A fitter tightens a worn crimping tool by turning an eccentric pin. This part turns the pin and, with a screw, locks it.

- The pin's end is 6.9 mm across with one flat 3.0 mm from its axis. It offers 2.15 mm of height between the handle plate and a retaining clip.
- An M2.5 screw stands in the plate, 7.2 mm from the pin's axis. It is taken out to adjust and put back to lock.
- There are six settings: the flat faces 18°, 54° or 90° to either side of the screw.
- The pin tries to turn with up to 2 N·m.
- Another pin's clip comes within 8.1 mm of the axis.
- 50,000 a year, handled with damp fingers.

The screw itself can be the lock if it passes through a notch in the rim. A disc of 14.4 mm diameter puts the rim on the screw's own circle and stays 0.9 mm clear of the neighbouring clip. Six round notches at 36° steps give the settings. At 2.8 mm they clear the M2.5 thread and are wider than the 2 mm sheet is thick, so they can be punched.

The hole is 7 mm with a flat at 3.05 mm, which lets the wheel go on in one position only. Between notch and hole 2.3 mm of metal remains.

Locked, the screw holds 2,000 / 7.2 = 280 N, or 56 MPa on the notch's edge. The wheel is stamped from C45 and hardened to 42 HRC, so that notches and flat don't wear loose, then tumbled and blackened.

The model, in FreeCAD:

```python
"""Adjusting wheel."""

import math

import FreeCAD as App
import Part
from FreeCAD import Vector

WHEEL_T = 2
PIN_PLAY = 0.05
UPPER_D = 7
KEY_FLAT = 3
WHEEL_D = 14.4
NOTCH_D = 2.8
NOTCH_CIRCLE = 7.2
NOTCHES = 6
NOTCH_STEP = 36

flat_x = KEY_FLAT + PIN_PLAY
flat_y = math.sqrt((UPPER_D / 2) ** 2 - flat_x**2)

bottom = -WHEEL_T / 2

wheel = Part.makeCylinder(WHEEL_D / 2, WHEEL_T, Vector(0, 0, bottom))
# Turn the seam into a notch, so that only the notch corners are straight edges
wheel.rotate(Vector(0, 0, 0), Vector(0, 0, 1), NOTCH_STEP / 2)

notches = []
for i in range(NOTCHES):
    angle = math.radians((1 - NOTCHES) * NOTCH_STEP / 2 + i * NOTCH_STEP)
    center = Vector(NOTCH_CIRCLE * math.cos(angle), NOTCH_CIRCLE * math.sin(angle), bottom)
    notches.append(Part.makeCylinder(NOTCH_D / 2, WHEEL_T, center))
wheel = wheel.cut(notches)

corners = [e for e in wheel.Edges if isinstance(e.Curve, Part.Line)]
wheel = wheel.makeFillet(0.4, corners)

# D-shaped bore
p1 = Vector(flat_x, -flat_y, bottom)
p2 = Vector(flat_x, flat_y, bottom)
flat = Part.LineSegment(p1, p2).toShape()
arc = Part.Arc(p2, Vector(-UPPER_D / 2, 0, bottom), p1).toShape()
bore = Part.Face(Part.Wire([flat, arc])).extrude(Vector(0, 0, WHEEL_T))
wheel = wheel.cut(bore)

result = wheel
Part.show(result)
```
